Stiffening part behind an outrigger's upper hinge.

- Job: lead the hinge's inward thrust into the frame. A jack load of 8 kN at 794 mm makes 45 kN here.
- Datum: the hinge pin's axis, seen from above.
- The hinge's back plate has its inner face 40 mm inboard. The hinge pushes on it over ±56 mm fore and aft.
- A cross bulkhead's rear face lies 58 mm ahead of the pin.
- The frame's spine has its outer face 315 mm inboard.
- Below lie screws that a hex key must reach from above: on one side of the machine 15 mm behind the pin and 145 inboard, on the other 25 ahead and 195 inboard. One part should serve both sides.
- Sheltered, but damp. 120 a year.

A thrust of 45 kN on a thin back plate would dish it, so I put a horizontal plate edge-on behind it. It is 12 mm S355, laser-cut and welded to the back plate, the bulkhead and the spine.

At the hinge it is 114 mm wide, from 56 behind the pin to the bulkhead, so it backs the whole width that pushes. From there it tapers to 40 mm at the spine. The bulkhead's long weld takes thrust on the way, but even if all 45 kN reached the narrow end, 40 × 12 mm² would see 94 MPa.

Two 18 mm holes let the key through. Both are in every plate, so the same piece turned over fits the other side.

The part in FreeCAD (millimetres):

```python
"""Hinge rib, drawn for the left side: x forward, y outboard, with the hinge pin's axis at (-320, 390)."""

import FreeCAD as App
import Part
from FreeCAD import Vector

MEDIUM = 8
HEAVY = 12
BULKHEAD_X = -256
MAST_OUT = 75
ARM_X = -320
ARM_Y = 390
EAR_R = 32
HINGE_HALF = 56
PUMP_AT, PUMP_FEET = [(-430, -135), (-430, -245)], [(-95, 0), (95, 0)]
CHARGER_AT, CHARGER_FEET = (-430, 195), [(-135, 0), (135, 0)]


def plate(t, corners):
    points = [Vector(x, y, -t / 2) for x, y in corners]
    outline = Part.makePolygon(points + points[:1])
    return Part.Face(outline).extrude(Vector(0, 0, t))


def holes(t, d, *spots):
    return [Part.makeCylinder(d / 2, t + 2, Vector(x, y, -t / 2 - 1)) for x, y in spots]


def make_hinge_rib():
    # Leads the upper hinge plate's thrust into the bulkhead and the spine; a key reaches the pump's and the charger's screws through it
    rear, front, out = ARM_X - HINGE_HALF, BULKHEAD_X - HEAVY / 2, ARM_Y - EAR_R - MEDIUM
    part = plate(HEAVY, [(rear, out), (rear, out - 50), (front - 40, MAST_OUT), (front, MAST_OUT), (front, out)])
    return part.cut(holes(HEAVY, 18, (PUMP_AT[1][0] + PUMP_FEET[1][0], -PUMP_AT[1][1]), (CHARGER_AT[0] + CHARGER_FEET[1][0], CHARGER_AT[1])))


result = make_hinge_rib()
Part.show(result)
```
